- Joins a carrying handle to a robot's frame and holds the foot of the side panel. It must come off together with panel and handle. Two per robot, six a year.
- Datum: the deck's top, z = 0; x forward from the robot's middle.
- It lies between the frame bracket's face and the panel's inside, which are 3 mm apart.
- Handle: 15 mm bar ends at x = -95 and +88, z = 29, with M6 threads; its grip is 39.5 mm outside the plate.
- Bracket: M5 threads at x = -95 and +88, z = 13, reached from outside. Holes in it make room for what stands behind the plate: 12 mm at the handle's two screws, 10 mm at the panel's screw.
- Panel: an M4 screw from outside at x = 39, z = 28. The handle passes through two 19 mm wide slots in it, up to z = 43, which would otherwise show the inside.
- Load: 221 N upward on the grip.

The gap sets the thickness: a flat 3 mm plate of 5052, laser cut. It is 213 × 40 mm and reaches 15 mm past each handle end, so it closes the slots behind the panel but for 3 mm at their foot; its top edge, at z = 44, laps their rounded tops by 1 mm. It is powder coated black because it shows there.

The handle is screwed on from behind through 6.6 mm holes. The M5 screws to the frame sit 16 mm lower, which leaves nearly 4 mm between their heads and the bar. They are reached through the same slots, so panel, plate and handle come off as one.

Lifting presses the plate's top edge against the bracket and pulls on the M5 screws: 110 N × (39.5 + 3) mm / 31 mm = 151 N each, little for an M5. Their holes are 6 mm, to take up the play between frame and panel. The panel's screw gets a clinch nut, as its back can't be reached.

The model, in build123d:

```python
"""Handle plate. It carries a lifting handle and the side panel's lower screw, and comes off with the panel.

z = 0 is its lower edge, 4 mm above the deck's top, and y = 0 the middle of its thickness.
The heights below are counted from the floor, which lies 160 mm under the deck's top.
"""

from build123d import *

FORE = (1, 0, 0)
RIGHT = (0, -1, 0)
PLATE = 3
CLEAR = {3: 3.4, 4: 4.5, 5: 5.5, 6: 6.6}
CLINCH_HOLE = {3: 4.2, 4: 5.4, 5: 6.4}
HANDLE_X = (-95, 88)
HANDLE_Z = 189
HANDLE_END, HANDLE_SCREW_Z, HANDLE_PLATE_Z = 15, 173, 164  # a handle's plate is screwed to its bracket through the slots
SIDE_SCREW_Z = (188, 451)
POST_X = (-132, 39)


def side_view(y, bottom=0):
    """A plane along the robot, drawn in x and height."""
    return Plane((0, y, -bottom), x_dir=FORE, z_dir=RIGHT)


def circles(points, d, mode=Mode.SUBTRACT):
    with Locations(*points):
        Circle(d / 2, mode=mode)


def span(x0, x1, y0, y1, r=0, mode=Mode.ADD):
    """A rectangle between its edges."""
    with Locations(((x0 + x1) / 2, (y0 + y1) / 2)):
        RectangleRounded(x1 - x0, y1 - y0, r, mode=mode) if r else Rectangle(x1 - x0, y1 - y0, mode=mode)


with BuildPart() as part:
    with BuildSketch(side_view(0, HANDLE_PLATE_Z)):
        span(HANDLE_X[0] - HANDLE_END, HANDLE_X[1] + HANDLE_END, HANDLE_PLATE_Z, HANDLE_Z + HANDLE_END, 3)
        circles([(x, HANDLE_Z) for x in HANDLE_X], CLEAR[6])
        circles([(x, HANDLE_SCREW_Z) for x in HANDLE_X], CLEAR[5] + 0.5)
        circles([(POST_X[1], SIDE_SCREW_Z[0])], CLINCH_HOLE[4])
    extrude(amount=PLATE / 2, both=True)

result = part.part
```
